A safety scanner (0.6 kg) looks out of a slot in the curved steel skin at each end of our vehicle. It hangs upside down. One piece has to carry it and close the slot off from the inside.

Datum: the slot's lower edge, and the skin's inner face at the nose. The slot is 25 high and about 529 wide, and the skin is 1.5 mm DC01, curved at R600 over nearly all of it. The scanner's case is 80 x 80 x 46, its underside 26 up. Four M4 threads in its back form a 50 x 28 pattern, centred 49 up. Its head tapers from 76 across at the case to about 65 at the slot's lower edge, and goes on 14 below it. It scans 12 up; nothing may stand in that plane ahead of the head. The trays that carry the electrics begin 106 behind the nose. Shocks reach 3 g. 600 a year.

Floor and support can be one bent sheet. I use 1.5 mm DC01, the same as the skin, so the two can be stitch welded and coated together.

The floor lies level with the slot's lower edge, and its front follows the skin's curve. A 68 hole lets the scanner's head dip through, with more than 1 mm all round.

One bend, 1.5 inside radius, turns the sheet up into a back wall 95 behind the nose, which keeps 11 from the trays. The wall is 549 wide and as high as the slot, so nobody can reach straight in past the scanner. In the middle a tab, 90 wide, rises to 72 above the slot's edge, with four 4.5 holes for the scanner.

At 3 g the scanner's 18 N acts 40 in front of the tab: 720 / (90 × 1.5² / 6) = 21 MPa. The free corners are rounded at R5.

The part in OpenSCAD (millimetres):

```openscad
// Scanner liner. Floor and back wall of the scanner slot; the scanner hangs on its tab.
// Drawn where it sits in the vehicle, whose front faces -y: the slot's lower edge is z = 140, the skin's inner face at the nose is y = -471.5.
// The rim is the vehicle's outline in plan, 3.5 outside the skin's inner face.

$fn = 96;

CLEAR_4 = 4.5;  // ISO 273 clearance hole for M4
BODY_L = 950;
BODY_W = 750;
END_R = 600;
CORNER_R = 160;
CORNER_A = 64;
END_A = 90 - CORNER_A;  // the nose arc's half angle
FLAT = (BODY_W / 2 - CORNER_R - (END_R - CORNER_R) * cos(CORNER_A)) / sin(CORNER_A);
U_FLAT = END_R * END_A * PI / 180;  // station along the rim from the nose
BELT_Z = 165;
BAND_IN = 2;
BAND_T = 1.5;
BAND_BACK = BAND_IN + BAND_T;
SLOT_Z = 140;  // scanner slot
SLOT_U = 274;
LINER_Y = 376.5;
LINER_T = 1.5;
LINER_TOP = 212;
LINER_TAB = 90;
LINER_HOLE = 68;  // the scanner's head dips through the hole
LINER_W = 2 * (END_R * sin(END_A) + (SLOT_U - U_FLAT) * cos(END_A)) + 20;
LINER_R = 5;  // corners of the wall and its tab
SCANNER = [80, 80, 46];
SCANNER_Z = 189;
SCANNER_HOLES = [50, 28];
eps = 1;

function arc(c, r, a0, a1, n) =
    [for (i = [0:n]) let (a = a0 + (a1 - a0) * i / n) c + r * [cos(a), sin(a)]];

// The front's plan, inset from the rim, with the hole for the scanner's head.
module liner_floor() {
    nose = arc([0, END_R - BODY_L / 2], END_R - BAND_BACK, -90 - END_A, -90 + END_A, 208);
    end = nose[len(nose) - 1] + FLAT * [cos(END_A), sin(END_A)];
    difference() {
        polygon(concat(
            [[-end.x, 0], [-end.x, end.y]],
            nose,
            [end, [end.x, 0]]
        ));
        translate([0, -LINER_Y - LINER_T - SCANNER.y / 2])
            circle(d = LINER_HOLE);
    }
}

// The back wall, in x and z, carried on down past the floor.
module liner_wall() {
    bottom = SLOT_Z - LINER_T - 2 * LINER_R;
    difference() {
        offset(r = -LINER_R) offset(r = 2 * LINER_R) offset(delta = -LINER_R) union() {
            translate([-LINER_W / 2, bottom])
                square([LINER_W, BELT_Z + LINER_T - bottom]);
            translate([-LINER_TAB / 2, bottom])
                square([LINER_TAB, LINER_TOP - bottom]);
        }
        for (sx = [-1, 1], sy = [-1, 1])
            translate([sx * SCANNER_HOLES.x / 2, SCANNER_Z + sy * SCANNER_HOLES.y / 2])
                circle(d = CLEAR_4);
    }
}

// The sheet in y and z: a floor that comes from -y with its top at z,
// a bend of inner radius t, and a wall whose outer face is at y.
module bend_section(y, z, t) {
    c = [y - 2 * t, z + t];
    polygon(concat(
        [[-BODY_L / 2, z - t]],
        arc(c, 2 * t, -90, 0, 24),
        [[y, LINER_TOP + eps], [y - t, LINER_TOP + eps]],
        arc(c, t, 0, -90, 24),
        [[-BODY_L / 2, z]]
    ));
}

intersection() {
    rotate([90, 0, 90])
        linear_extrude(LINER_W + 2 * eps, center = true)
            bend_section(-LINER_Y, SLOT_Z, LINER_T);
    translate([0, 0, SLOT_Z - LINER_T - eps])
        linear_extrude(LINER_TOP - SLOT_Z + LINER_T + 3 * eps)
            liner_floor();
    rotate([90, 0, 0])
        linear_extrude(BODY_L / 2 + eps)
            liner_wall();
}
```
